Each blade spindle of a mower carries its belt pulley above the upper bearing, and this piece holds the two apart. The shaft is 17 mm in diameter here. Measured from the housing's mounting flange, the bearing's inner ring ends 12 mm up and the pulley's underside lies at 40 mm. The inner ring is 24.4 mm across; outside it is the bearing's seal, which must not be touched. A nut on top clamps pulley, spacer and inner ring together with 20 kN, and all of them turn at 3,300 rpm. There are two spindles a machine, so 200,000 pieces a year, working among dust and clippings under a cover.

The length follows from the stack: 40 − 12 = 28 mm. The ends must be square, since they carry the clamp force into the bearing.

The outside is 22 mm, which stays 1.2 mm a side within the inner ring and so clear of the seal. The bore is 18 mm on a 17 mm shaft, so plain sawn tube slips on without reaming. The area left is π/4 × (22² − 18²) = 126 mm², and 20 kN gives 159 MPa. S235 yields at 235 MPa, so the nut's torque has to be controlled: about 30 kN would crush the tube. The piece is zinc plated.

The model, in CadQuery:

```python
"""Pulley spacer."""

import cadquery as cq

SHELL = 2
DECK_FLOOR = 176
DECK_Z = 218
BEARING_WIDTH = 12


def tube(outer, bore, start, end):
    return (
        cq.Workplane("XY", origin=(0, 0, start))
        .circle(outer / 2)
        .circle(bore / 2)
        .extrude(end - start)
    )


PULLEY_SEAT = DECK_Z - DECK_FLOOR - SHELL
PULLEY_SPACER = (22, 18, BEARING_WIDTH, PULLEY_SEAT)

result = tube(*PULLEY_SPACER)
```
